A cross tube in a robotic mower raises three cutting heads by straps, and a fourth strap from a motor turns the tube. Each strap needs one of these on the tube.

- Tube: 30 mm outside, cross-drilled for an M6 screw.
- Strap: nylon webbing 20 × 1 mm, ending in a sewn loop round a 4 mm pin. The pin must be removable to change the strap.
- Wind 78 mm in less than one turn, so that the strap never lies on itself.
- Stay within 40 mm of the tube's axis: a raised head comes to about 50 mm from it.
- Worst load: the motor stalls with 435 N in its strap.
- Wet, with clippings; no greasing.
- The same part in all four places, 3,200 a year.

With 3,200 identical pieces a year a small injection tool pays, and acetal neither rusts nor swells much in the wet. The drum has a radius of 30 mm. With the strap on it, 78 mm takes about 147°, well under a turn. It is 24 mm wide for the 20 mm strap.

The drum is hollowed from one end to walls of about 3 mm, which avoids sink marks and keeps it round. A boss near the rim holds a 6.35 mm bore for the pin with the loop round it. The bore breaks out through the rim, and there the strap enters. With the pin flush with the rim, 28 mm off the axis, this mouth doesn't hold it safely: the bore's draft widens it from 5.0 mm at the hub side to 6.2 mm at the drum's open end, and the pin with its loop measures only 6 mm. So the bore and its boss sit deeper, 27.2 mm off the axis. The mouth is then 2.9 to 4.9 mm wide, which still lets the flat loop in.

Beside the drum stands a hub, 18 mm long, with a 6.2 mm cross hole drilled after moulding. A stalled motor gives 435 N × 30.5 mm = 13 N m. The M6 screw then presses on the hub's wall with about 19 MPa, which acetal bears.

CAD program (build123d, mm):

```python
"""Reel."""

from math import hypot, radians, tan
from build123d import *

CUT = Mode.SUBTRACT
UP = (0, 0, 1)
DOWN = (0, 0, -1)
RIGHT = (0, 1, 0)


def outline(points):
    """A face through corners (u, v) or (u, v, radius)."""
    face = Face(Wire.make_polygon([p[:2] for p in points]))
    for p in points:
        if len(p) > 2 and p[2]:
            face = face.fillet_2d(p[2], [min(face.vertices(), key=lambda v: hypot(v.X - p[0], v.Y - p[1]))])
    return face if face.normal_at().Z > 0 else -face


def pierce(points, d, way=UP, reach=4):
    """Holes through each point, as far as reach both ways."""
    add([Solid.make_cylinder(d / 2, 2 * reach, Plane(Vector(p) - Vector(way) * reach, z_dir=way)) for p in points], mode=CUT)


def peg(at, way, d, length, draft=0, mode=Mode.ADD):
    """A round that stands on at; with draft it narrows toward its tip."""
    plane = Plane(at, z_dir=way)
    add(Solid.make_cone(d / 2, d / 2 - length * slope(draft), length, plane) if draft else Solid.make_cylinder(d / 2, length, plane), mode=mode)


def spin(points, mode=Mode.ADD):
    """Revolves corners (r, z) about z."""
    revolve(Plane.XZ * outline(points), Axis.Z, mode=mode)


def slope(angle):
    return tan(radians(angle))


def seams(solid, between=(25, 155), where=lambda middle: True):
    """The sharp edges of a solid: those whose two faces meet within the given angles."""
    faces = {}
    for face in solid.faces():
        for edge in face.edges():
            faces.setdefault(edge, []).append(face)
    return [e for e, pair in faces.items() if len(pair) == 2 and where(e @ 0.5) and between[0] < pair[0].normal_at(e @ 0.5).get_angle(pair[1].normal_at(e @ 0.5)) < between[1]]


def round_inside(builder, radius, where=lambda middle: True):
    """Fillets the sharp inside corners of a moulding."""
    solid = builder.part.solid()

    def inside(edge):
        a, b = (face.normal_at(edge @ 0.5) for face in solid.faces() if edge in face.edges())
        return solid.is_inside(edge @ 0.5 + (a - b) * 0.05)

    add(solid.fillet(radius, [edge for edge in seams(solid, where=where) if inside(edge)]), mode=Mode.REPLACE)


TUBE_D = 30
REEL_R, REEL_WIDTH, REEL_HUB_R, REEL_HUB, CROSS_HOLE = 30, 24, 19, 18, 6.2
STRAP_PIN = 4
KEYHOLE = 6.35


def reel_body():
    """Drum from z = 0 down, hub upward; it parts at z = 0."""
    with BuildPart() as body:
        peg((0, 0, 0), DOWN, 2 * REEL_R + 0.1, REEL_WIDTH, 0.7)
        peg((0, 0, 0), UP, 2 * REEL_HUB_R, REEL_HUB, 0.7)
    return body.part


machined = True

pin = (REEL_R - STRAP_PIN / 2 - 0.8, 0)  # 0.8 deeper than flush: the mouth stays narrower than the pin in its loop
with BuildPart() as reel:
    add(reel_body())
    spin([(REEL_HUB_R - 1, -REEL_WIDTH), (REEL_HUB_R - 0.7, -3), (REEL_R - 3.3, -3), (REEL_R - 3, -REEL_WIDTH)], CUT)
    boss = Solid.make_cone(6, 6.4, REEL_WIDTH, Plane((*pin, -REEL_WIDTH)))
    add(boss.cut(boss.cut(reel_body())))
    round_inside(reel, 1)
    peg((*pin, 0), DOWN, KEYHOLE, REEL_WIDTH, -0.7, CUT)
    peg((0, 0, -REEL_WIDTH), UP, TUBE_D + 0.2, REEL_WIDTH + REEL_HUB, -0.6, CUT)
    if machined:
        pierce([(0, 0, REEL_HUB / 2)], CROSS_HOLE, RIGHT, REEL_R)

result = reel.part
```
